The hand pump of our press has two 11.1 mm rods coming out through packings: the pumping plunger, which slides 58 mm, and the release rod, which screws in and out. One design of gland nut must serve both. With two per pump we need 400 a year.

Measure outward from the packing's outer face:

- 0 to 3 mm: plain bore, 22.25 mm.
- From 3 mm to the mouth: M24 x 1.5 thread in ductile iron. The mouth is at 16 mm for the plunger and at 24 mm for the release rod.
- 35 mm: here an eye on the plunger, 22 x 12 mm, lands on the nut at the end of each stroke.

The packing must never be pressed into the thread, and users must be able to take up its wear with a spanner. It holds back only oil without pressure. The landing eye can press with 7.4 kN if someone leans on the handle. Expect dust and a film of oil.

The nut is a threaded sleeve with a plain nose, turned from 32 mm hexagon bar. Free-cutting steel is strong enough and makes 400 a year quick to turn.

- **Nose:** 22 mm in diameter and 6 mm long. It reaches through the 3 mm of plain bore, so the packing stays beyond the thread. The other 3 mm is the take-up for wear before the threads run out.
- **Length:** 27 mm below the head. In the deeper hole this leaves 3 mm under the head, the same take-up, so one nut fits both places.
- **Head:** 8 mm thick, which brings its top to 35 mm for the eye to land on.
- **Bore:** 11.2 mm, 0.05 mm free round the rod.

The landing force is taken at the thread relief below the head, 21.6 mm outside: 7,400/(π/4 x (21.6² - 11.2²)) = 28 MPa. At the plunger about 9 mm of thread, six turns, is engaged.

CAD program (CadQuery, mm):

```python
"""Gland nut."""

import math

import cadquery as cq

GLAND_THREAD, GLAND_L, GLAND_AF, GLAND_HEAD, GLAND_BORE = (24, 1.5), 27, 32, 8, 11.2
GLAND_NOSE = 6

head = (
    cq.Workplane(cq.Plane(origin=(0, 0, GLAND_L), xDir=(0, 1, 0), normal=(0, 0, 1)))
    .polygon(6, GLAND_AF / math.cos(math.pi / 6))
    .extrude(GLAND_HEAD)
    .intersect(
        cq.Workplane("XY", origin=(0, 0, GLAND_L))
        .circle(GLAND_AF / 2 + 2)
        .extrude(GLAND_HEAD)
    )
)

gland = (
    cq.Workplane("XZ")
    .polyline([
        (0, 0),
        (GLAND_THREAD[0] / 2 - 1, 0),
        (GLAND_THREAD[0] / 2 - 1, GLAND_NOSE),
        (GLAND_THREAD[0] / 2, GLAND_NOSE + 1),
        (GLAND_THREAD[0] / 2, GLAND_L - 3),
        (GLAND_THREAD[0] / 2 - 1.2, GLAND_L - 3),
        (GLAND_THREAD[0] / 2 - 1.2, GLAND_L),
        (0, GLAND_L),
    ])
    .close()
    .revolve(360, (0, 0, 0), (0, 1, 0))
    .union(head)
    .cut(cq.Workplane("XY").circle(GLAND_BORE / 2).extrude(GLAND_L + GLAND_HEAD))
)

result = gland
```
